- Four of these guide a plate that lifts a circuit board by 15 mm.
- Datum: the underside of the lifting frame, in its low position. The frame and its skin are 16.5 mm thick, with a 5.5 mm hole on the pin's axis for an M5 x 25 screw from above.
- Linear ball bush for a 12 mm shaft, fixed to the table, reaching from 15 to 45 mm below the datum.
- The pin must fill the bush over the whole stroke.
- Side load: 80 N on each pin when the table brakes.
- Free depth: 150 mm below the datum.
- Indoor use, some dust, a stroke for every board.
- 400 a year.

The bush asks for a hard, ground 12 mm surface, so this is shafting cut to length. The length follows from the raised position. There the bush's lower end is 60 mm below the frame, and a pin of 70 mm still shows 10 mm beneath it, so all its balls stay loaded. Lowered, the pin uses less than half of the free depth.

Raised, the frame is 30 mm above the bush. Eighty newtons on that lever give 2.4 N m, and over a section modulus of 170 mm³ that is 14 MPa. Bending is no concern.

The top end has an M5 thread, 10 mm deep. The screw reaches 8.5 mm into it and pulls the end against the frame, which keeps the pin square only if that end is square itself. A cut that is 0.1 mm out across the 12 mm would lean the pin 0.25 mm over the bush's 30 mm, and it would bind. So the top end is faced after cutting, square to the axis within 0.01 mm. A sharp edge at the lower end could cut the bush's seals and knock out balls as the pin goes in, so that end has a chamfer of 1 mm. Raised, the pin still has 9 mm of full diameter beneath the bush. No shoulder or groove is needed, so the work is cutting off with an abrasive wheel, as the skin is too hard for a common saw, then grinding the top face and the chamfer, which meet the same hard skin, and tapping the softer core.

CAD program (build123d, mm):

```python
"""Guide pin."""

from functools import cache
from build123d import *

X, Y, Z = Vector(1, 0, 0), Vector(0, 1, 0), Vector(0, 0, 1)
CUT = Mode.SUBTRACT
PIN_D = 12
THREAD = {3: (0.5, 3.4, 6.5), 4: (0.7, 4.5, 8.5), 5: (0.8, 5.5, 9.5), 6: (1, 6.6, 11), 8: (1.25, 9, 14.5), 10: (1.5, 11, 17.5), 12: (1.75, 13.5, 20)}


def rods(d, axis, span, *centres, mode=Mode.ADD):
    """Cylinders along an axis; centres are the two other coordinates."""
    with BuildSketch(mode=Mode.PRIVATE) as circles:
        with Locations(*(centres or [(0, 0)])):
            Circle(d / 2)
    slab(circles.sketch, axis, span, mode)


def slab(sketch, axis, span, mode=Mode.ADD):
    """A sketch extruded along an axis; it is drawn in the two other coordinates."""
    plane = Plane.YZ if axis == X else Plane.XZ if axis == Y else Plane.XY
    extrude(Pos(axis * span[0]) * (plane * sketch), span[1] - span[0], dir=axis, mode=mode)


def outline(*corners):
    """A polygon; a third number rounds that corner."""
    with BuildSketch(mode=Mode.PRIVATE) as shape:
        Polygon(*[c[:2] for c in corners], align=None)
        for u, v, radius in (c for c in corners if len(c) > 2):
            fillet(shape.vertices().sort_by_distance((u, v, 0))[0], radius)
    return shape.sketch


def turned(*corners, mode=Mode.ADD):
    """A section of (radius, z) revolved about z."""
    revolve(Plane.XZ * outline(*corners), Axis.Z, mode=mode)


@cache
def tapped_hole(d, depth, blind):
    """A thread, and under a blind one the rest of its core hole."""
    pitch = THREAD[d][0]
    core, floor = (d - pitch) / 2, depth + 2 * pitch
    with BuildPart(mode=Mode.PRIVATE) as hole:
        turned((0, 0), (d / 2, 0), (d / 2, -depth), *([(core, -depth), (core, -floor), (0, -floor - 0.6 * core)] if blind else [(0, -depth)]))
    return hole.part


with BuildPart() as p:
    rods(PIN_D, Z, (-70, 0))
    chamfer(p.edges().group_by(Axis.Z)[0], 1)  # spares the bush's seals and balls as the pin goes in
    add(tapped_hole(5, 10, True), mode=CUT)

result = p.part
```
